Please design the tube of a spring balancer for a robot arm; 400 are needed a year. Two nested compression springs, the outer one 228 mm across, push a piston along inside it. The piston's plastic guide band is 234 mm across.

Take the tube's rear end as datum. A steel disc, 250 mm across, is welded on there; its 233.5 mm spigot reaches 10 mm into the tube. The piston rests 14 mm in and travels 259 mm forward. The springs bear on a front cap, whose inner face lies 634 mm from the datum and whose rim rests on the tube's front end at 656 mm. The cap must come off for a spring change, with the springs held in a press.

The springs push with up to 36 kN, some thousand times a day. The bore is lightly greased; the outside is open to a dusty hall.

Seamless tube in S355, 250 mm outside with 8 mm walls, is already close to the bore that the guide band needs. Honing it to 234.2 mm leaves the band 0.2 mm of play, and the outer spring 3 mm all round. The wall of such tube may vary by a tenth, 0.8 mm, while honing from 234 mm takes off only 0.1 mm a side. So the tube is ordered drawn for honing, with its bore 0.5 to 1 mm under the finished size.

The tube is 656 mm long. The cap screws into a 240 x 2 mm thread in the last 24 mm, since screws round the rim would need a flange outside. The thread is wider than the bore, so piston and springs pass it without touching.

Behind the thread a 6 mm relief, 241 mm across, lets the tool run out. The wall is thinnest there, 4.5 mm: 36 kN on 3,470 mm² gives about 10 MPa. Such a low stress suits a load that comes back all day.

The rear end has a 45 degree bevel for the weld, 6 mm deep, which leaves 1.4 mm of plain face beside the bore's chamfer. The disc is flush with the tube, which leaves no corner for a fillet, and 0.5 mm chamfers alone would be no groove; a shallow seam could crack from its root under a load that comes back all day. The disc's spigot backs the seam, and 36 kN on its 4,600 mm² gives about 8 MPa.

As ordered, the bore is 233.2 to 233.7 mm, too tight for the disc's 233.5 mm spigot, so a first honing to 234 mm comes before welding. Welding draws the bore in, and the band rests only 19 mm from the seam, so the last honing, to 234.2 mm, follows welding. Paint comes after that.

The model, in CadQuery:

```python
"""Balancer can."""

import cadquery as cq

can_d = 250
can_from = 96
can_to = 770
can_end_t = 20
can_thread = 240
can_bore = 234.2

cap_flange_t = 8
weld_bevel = 6  # the groove for the rear disc's seam, at 45 degrees
can_l = can_to - cap_flange_t - can_from - can_end_t / 2
edge = 0.5
bore_edge = 0.5

# half section, as (radius, z)
outside = [
    (can_d / 2 - weld_bevel, 0),
    (can_d / 2, weld_bevel),
    (can_d / 2, can_l - edge),
    (can_d / 2 - edge, can_l),
]
inside = [
    (can_thread / 2 + bore_edge, can_l),
    (can_thread / 2, can_l - bore_edge),
    (can_thread / 2, can_l - 24),
    ((can_thread + 1) / 2, can_l - 24),
    ((can_thread + 1) / 2, can_l - 30),
    (can_bore / 2 + bore_edge, can_l - 30),
    (can_bore / 2, can_l - 30 - bore_edge),
    (can_bore / 2, bore_edge),
    (can_bore / 2 + bore_edge, 0),
]

result = (
    cq.Workplane("XZ")
    .polyline(outside + inside)
    .close()
    .revolve(360, (0, 0, 0), (0, 1, 0))
)
```
